- Pitch control flap across the whole tailplane of a camera aeroplane.
- Datum, mm: x from the aeroplane's centre plane (port positive), c aft from the hinge line, h from the tailplane's middle plane.
- Tailplane: 12 thick, 568.3 span. Its rear face slopes 13° forward below the hinge.
- Hinge line at h +3.6. Six hinge pins, Ø2.5, reach 21.5 from the hinge line into the flap at x ±30, ±160 and ±272.
- Travel: ±20°.
- Control horn above and back plate below, both 14 × 14, at x −4, c 9–23, with seats at h +3.5 and −3.5. Two bosses Ø4.7 join them at c 17, 8.8 apart.
- The servo can hold 0.12 N m at the hinge; air speed reaches 80 km/h (302 Pa).
- Outdoors, landing on grass. 3,000 a year.

The servo sets the chord. With 302 Pa over the whole flap, acting at a third of its chord, 43 mm by 568 mm gives 302 × 0.0244 × 0.0143 = 0.106 N m. That stays within 0.12.

One flap across the full span needs only one horn, near the middle. It is moulded bead foam, 12 mm thick for the first 8 mm and then tapering to a 3.2 mm trailing edge. The tool parts at the hinge edge and on through the middle. Each end is flush with the tailplane's tip to within 0.2 mm.

The front face slopes back by 13°. Together with the tailplane's slope that opens 26°, 6° more than the travel.

The horn's two seats, 14.4 mm square, leave 7 mm of foam to clamp. The hinge holes, 2.6 mm wide and 23 mm deep from the hinge line (21.7 mm in the foam), run across the draw and are drilled in a jig. They slant down by 9°, which brings the pins' ends to the middle of the foam.

The model, in CadQuery:

```python
"""Elevator, where it stands in the aeroplane: x as in the brief, y = 1196 + c, z = 69 + h."""

import math
import cadquery as cq

GLUE = 0.1  # bond line round what is let into foam
EDGE = 3.2
HINGE_GAP = 1.4
FLAP_LAND = 8
HINGE_SUNK = 2.4
HINGE_DRILL = (2.6, 23)
ELEVATOR_HINGES, TAIL_DIP = (30, 160, 272), 9  # places, and the shanks' slant into the foam
ELEVATOR_THROW, BEVEL_SPARE = 20, 3
TAIL_T = 12
TAIL_Z = 69
TAIL_HALF = 285
ELEVATOR_Y, ELEVATOR_CHORD, ELEVATOR_HORN_X = 1196, 43, -4
HORN_BASE = (9, 23)
HORN_W = 14
HORN_SCREW = (17, 4.4)
BACK_BOSS = 4.7
SANDWICH = 7


def flap_points(chord, bevel, half=TAIL_T / 2):
    """Rudder or elevator section from the hinge line; the hinge lies 2.4 under the skin on the sketch's +y side, which is the elevator's top."""
    land, front = FLAP_LAND, HINGE_GAP / 2
    return [(front, half), (land, half), (chord, EDGE / 2), (chord, -EDGE / 2), (land, -half), (front + 2 * half * math.tan(math.radians(bevel)), -half)]


def middle(pair):
    return sum(pair) / 2


def length(pair):
    return pair[1] - pair[0]


ELEVATOR_BEVEL = ELEVATOR_THROW / 2 + BEVEL_SPARE
TAIL_PIVOT = TAIL_T / 2 - HINGE_SUNK  # a tail surface's hinge line, from its middle plane


def drilled(d, depth):
    """Blind holes for the hinges' rear shanks, slanting from the hinge line into the foam."""
    dip = math.radians(TAIL_DIP)
    plane = cq.Plane(origin=(0, ELEVATOR_Y, TAIL_Z + TAIL_PIVOT), xDir=(1, 0, 0), normal=(0, math.cos(dip), -math.sin(dip)))
    return (
        cq.Workplane(plane)
        .workplane(offset=-2)
        .pushPoints([(side * x, 0) for x in ELEVATOR_HINGES for side in (1, -1)])
        .circle(d / 2)
        .extrude(depth + 2)
    )


def horn_seats():
    """Flat seats for horn and back plate, and the two holes between them."""
    seats = (
        cq.Workplane("XY", origin=(ELEVATOR_HORN_X, ELEVATOR_Y, TAIL_Z - SANDWICH / 2 - 1))
        .pushPoints([(side * HORN_SCREW[1], HORN_SCREW[0]) for side in (1, -1)])
        .circle(BACK_BOSS / 2 + GLUE)
        .extrude(SANDWICH + 2)
    )
    for way in (1, -1):
        seats = seats.union(
            cq.Workplane("XY", origin=(ELEVATOR_HORN_X, ELEVATOR_Y + middle(HORN_BASE), TAIL_Z + way * SANDWICH / 2))
            .rect(HORN_W + 0.4, length(HORN_BASE) + 0.4)
            .extrude(7 * way)
        )
    return seats


ELEVATOR_HALF = TAIL_HALF - 1


def elevator_blank():
    return (
        cq.Workplane("YZ", origin=(0, ELEVATOR_Y, TAIL_Z))
        .polyline(flap_points(ELEVATOR_CHORD, ELEVATOR_BEVEL))
        .close()
        .extrude(ELEVATOR_HALF, both=True)
        .cut(horn_seats())
    )


result = elevator_blank().cut(drilled(*HINGE_DRILL))
```
